- This piece closes the rear of a cart's round steel base and steadies the column that stands in it.
- Datum: middle of the column's back face, level with the base's underside; x across, y to the rear, z up.
- Column: x -52 to 52, y -60 to 0, standing on a floor plate at z = 6. T-slots in its back at x = ±35 take M6 screws at any height.
- Base wall: 218 mm high, with a gap 150 mm wide; its ends lie at y = -43.
- A cap plate lies on top at z = 230.
- A mains inlet box stands behind on four M4 studs at x = ±60, z = 128 and 216. A 6 mm and a 3 mm cable run from it into the base, beside the column.
- Someone leaning on the cart puts 400 N m forward on the column; bolts under it share this.
- Needed: 300 a year, for indoor use.

A channel does both jobs: its web backs the column and its legs close the 150 mm gap. I cut it from 2.66 mm DC01 steel and fold it twice, 230 mm high to meet the cap. The legs reach forward to y = -60, so they pass the wall's ends by 17 mm and leave room for a weld.

Two 6.6 mm holes for the column's screws sit at z = 206. High up they have the longest lever: if they took all 400 N m, each would see 400 / 0.2 / 2 = 1,000 N, with the lever taken from the column's lower end.

The cables get 11 mm holes at x = ±61, z = 167. There they pass between the column's side at 52 and the start of the bend at 69, with room for grommets. Four 5.4 mm holes take clinched M4 nuts for the inlet box's studs, since a loose nut would be hard to hold in the 20 mm gap beside the column.

CAD program (FreeCAD, mm):

```python
"""Column foot."""

import FreeCAD as App
import Part
from FreeCAD import Vector

THIN = 1.52
THICK = 2.66
BEND = {THIN: 1.6, THICK: 3}  # inside radius of each gauge
CLEAR = {2: 2.4, 2.5: 2.9, 3: 3.4, 4: 4.5, 5: 5.5, 6: 6.6, 8: 9}  # clearance holes
CLINCH = {3: (4.2, 6.3, 1.5), 4: (5.4, 7.9, 2)}  # self-clinching nuts: hole, body and its height
DRUM_Z = 38
FOOT_W, FOOT_TOP = 150, 268
INLET_Z = 205
INLET_BOX_HOLES = [(x, z) for x in (-60, 60) for z in (166, 254)]
FOOT_CABLE_X, FOOT_CABLE_D, FOOT_BOLT_Z = 61, 11, 244
COLUMN_D = 60
SLOT_BACK = 35
BACK = Vector(0, 1, 0)


def block(width, back, radius):
    """A block from the front of the column to y = back, with its two upright back edges rounded."""
    box = Part.makeBox(width, COLUMN_D + back, FOOT_TOP - DRUM_Z, Vector(-width / 2, -COLUMN_D, 0))
    edges = [e for e in box.Edges if e.BoundBox.ZLength > 1 and abs(e.CenterOfMass.y - back) < 1e-6]
    return box.makeFillet(radius, edges)


foot = block(FOOT_W, THICK, BEND[THICK] + THICK).cut(block(FOOT_W - 2 * THICK, 0, BEND[THICK]))

holes = []
for d, places in (
    (CLEAR[6], [(s * SLOT_BACK, FOOT_BOLT_Z) for s in (-1, 1)]),
    (FOOT_CABLE_D, [(s * FOOT_CABLE_X, INLET_Z) for s in (-1, 1)]),
    (CLINCH[4][0], INLET_BOX_HOLES),
):
    for x, z in places:
        holes.append(Part.makeCylinder(d / 2, 3 * THICK, Vector(x, -THICK, z - DRUM_Z), BACK))

result = foot.cut(holes).removeSplitter()
Part.show(result)
```
